This part closes the top edge of a pile driver's tub and carries what stands on it. Datum: centreline x = 0, front axle y = 0, rearward positive, in mm.

- Tub: side plates' inner faces at x = ±366, nose sheet at y = -262, tail at 1,470, rear corners cut along |x| + y = 1,759.
- Column plate on top: y = 490 to 910, full width. Hood front at y = 937.
- Two 12 mm bracket plates stand on it at x = 140 to 152 and 311 to 323, from y = -130 to 14 and 96. They bring 38.6 kN, 116 mm up. A shelf between them, 83 mm up, covers the deck hold-down at (266, -33).
- Under them a channel of 6 mm plate, 64 mm deep, is welded to the frame and to both side plates, from y = -128 to 60. It has a 12 mm rib below each bracket plate.
- Deck cover hold-downs: x = ±266 at y = -243, -138, -33; x = 0 at -243, -138.
- Hood hold-downs: x = ±351 at y = 1,015, 1,365.
- An 8 mm door prop hooks in at (215, 1,455).
- A tank is lowered through. Its feet are 620 wide, y = 965 to 1,395, and its lid 550 wide, y = 962 to 1,415. Hands and hoses need the front open.

Make 40 yearly.

One laser-cut piece of 10 mm S355 holds every position in one cut, where a frame of welded bars would need a jig and would distort.

The front opening is 500 mm wide and runs back to y = 900. It leaves 116 mm side bars and a 50 mm cross bar under the hood's front and the column plate's rear edge. On the left the plate stays solid from x = 125 outward as far back as y = 60, because the inner bracket plate stands there, over the channel that takes its tilting load. A 40 mm tongue reaches back to y = -110 for the deck's middle hold-down.

The rear opening is 664 x 490 mm, so the tank passes with 22 mm at each side. Its rear corners are cut at 45° to keep about 30 mm of metal beside the tub's cut corners. They clear the tank's feet by 8 mm.

Deck and hood screw into tapped M10 and M8 holes. They are tapped after welding, except the one that the bracket covers. The prop gets an 11 mm hole.

The model, in build123d:

```python
"""Top frame."""

import math
from build123d import *

TUB_HALF = 374
SIDE_T = 8
BELLY_T = 4
FRAME_T = 10
TUB_IN = TUB_HALF - SIDE_T
NOSE_Y = -266
TAIL_Y, CORNER = 1470, 85  # the rear corners are cut at 45 degrees for the legs
BAY_HALF, BAY_FRONT, BAY_REAR = 250, -215, 900
TONGUE_HALF, TONGUE_END, PAD_X, PAD_END = 20, -110, 125, 60  # carry the deck plate and the slew bracket
ENGINE_BAY_HALF, ENGINE_BAY_FRONT, TAIL_BAR = 332, 950, 30
DECK_SCREWS = [(x, y) for x in (-266, 0, 266) for y in (-243, -138, -33) if x or y < TONGUE_END]
HOOD_SCREW_X = 351
HOOD_SCREW_Y = (1015, 1365)
DOOR_GAP = 2
HINGE_D = 14
PROP_AT = (80, 1512)
PROP_D = 8
PROP_LONG = 400
PROP_OPEN = 100


def both_sides(half):
    return half + [(-x, y) for x, y in reversed(half)]


def outline(points, mode=Mode.ADD):
    """A polygon in the current sketch, whichever way round its corners are listed."""
    turn = sum(a[0] * b[1] - b[0] * a[1] for a, b in zip(points, points[1:] + points[:1]))
    Polygon(*(points if turn > 0 else points[::-1]), align=None, mode=mode)


def holes(d, places):
    with Locations(*places):
        Circle(d / 2, mode=Mode.SUBTRACT)


def tub_plan(front):
    return both_sides([(TUB_IN, front), (TUB_IN, TAIL_Y - CORNER + SIDE_T), (TUB_HALF - CORNER, TAIL_Y)])


HINGE_AT = (TUB_HALF + HINGE_D / 2, TAIL_Y + DOOR_GAP / 2)


def prop_hole():
    """Where the prop's hook meets the frame's tail bar when the door stands open."""
    pivot, y = Vector(HINGE_AT) + (Vector(PROP_AT) - Vector(HINGE_AT)).rotate(Axis.Z, -PROP_OPEN), TAIL_Y - TAIL_BAR / 2
    return round(pivot.X - math.sqrt(PROP_LONG**2 - (pivot.Y - y) ** 2)), y


with BuildPart() as frame:
    with BuildSketch():
        outline(tub_plan(NOSE_Y + BELLY_T))
        outline([(-BAY_HALF, BAY_FRONT), (-TONGUE_HALF, BAY_FRONT), (-TONGUE_HALF, TONGUE_END), (TONGUE_HALF, TONGUE_END), (TONGUE_HALF, BAY_FRONT),
                 (PAD_X, BAY_FRONT), (PAD_X, PAD_END), (BAY_HALF, PAD_END), (BAY_HALF, BAY_REAR), (-BAY_HALF, BAY_REAR)], Mode.SUBTRACT)
        rear = TAIL_Y - TAIL_BAR
        outline(both_sides([(ENGINE_BAY_HALF, ENGINE_BAY_FRONT), (ENGINE_BAY_HALF, rear - 55), (ENGINE_BAY_HALF - 55, rear)]), Mode.SUBTRACT)
        holes(10, DECK_SCREWS)
        holes(8, [(s * HOOD_SCREW_X, y) for s in (1, -1) for y in HOOD_SCREW_Y])
        holes(PROP_D + 3, [prop_hole()])
    extrude(amount=FRAME_T)

result = frame.part
```
